If the end of a roll's core, 95 mm across, rides up over its end stop on a carrying cradle, something must keep it from rolling off sideways. Guards are wanted that stand up from the cradle's 9.5 mm steel plate on M8 threads, two for each guard and 28 mm apart, with their tops about 120 mm beyond the first screw. One end of the roll weighs 150 kg and can be jolted sideways with up to 1.5 m/s², which makes 225 N against a guard's top. Eight stand on each vehicle, at different slopes, 160 are needed a year, and a bent one must be quick to replace.

One shape for all eight positions is worth having at 160 a year, so the slope comes from the threads in the plate and the prong itself is symmetrical. It is a flat bar 26 wide with a round head of 36, its centre 100 from the first screw. The head gives a stray core a broad, round face instead of a corner, and 12 mm fillets lead into it.

The prong is laser-cut from 19 mm S235. At the second screw, 225 N on a lever of 72 makes 16 N m; through the counterbored section that is under 9 MPa, which leaves a wide margin for knocks. The thickness also hides the screw heads: counterbores 14.5 wide and 8 deep leave 11 under each head, and an M8 × 20 then fills the plate's thread. The front edges are chamfered by 1.5. Two screws free it from the front.

The model, in CadQuery:

```python
"""Prong."""

import math
import cadquery as cq

CLEAR = {3: 3.4, 4: 4.5, 5: 5.5, 6: 6.6, 8: 9, 10: 11, 12: 13.5}
PRONG_L, PRONG_W, PRONG_HEAD, PRONG_T, PRONG_HOLES, PRONG_EDGE = 100, 26, 36, 19.05, (0, 28), 1.5
PRONG_SINK, PRONG_BORE = 8, 14.5
PRONG_NECK = 12  # radius between shank and head


def prong_outline():
    w, r = PRONG_W / 2, PRONG_HEAD / 2
    # centre of the neck arc, measured back from the head's centre
    dx = math.sqrt((r + PRONG_NECK) ** 2 - (w + PRONG_NECK) ** 2)
    neck_x = PRONG_L - dx
    # where the neck arc meets the head
    k = r / (r + PRONG_NECK)
    head_x, head_y = PRONG_L - k * dx, k * (w + PRONG_NECK)
    return (
        cq.Workplane("XY")
        .moveTo(0, w)
        .lineTo(neck_x, w)
        .tangentArcPoint((head_x, head_y), relative=False)
        .threePointArc((PRONG_L + r, 0), (head_x, -head_y))
        .tangentArcPoint((neck_x, -w), relative=False)
        .lineTo(0, -w)
        .threePointArc((-w, 0), (0, w))
        .close()
    )


def make_prong():
    at = [(x, 0) for x in PRONG_HOLES]
    return (
        prong_outline()
        .extrude(PRONG_T)
        .faces(">Z")
        .edges()
        .chamfer(PRONG_EDGE)
        .faces(">Z")
        .workplane(origin=(0, 0, 0))
        .pushPoints(at)
        .cboreHole(CLEAR[8], PRONG_BORE, PRONG_SINK)
    )


result = make_prong()
```
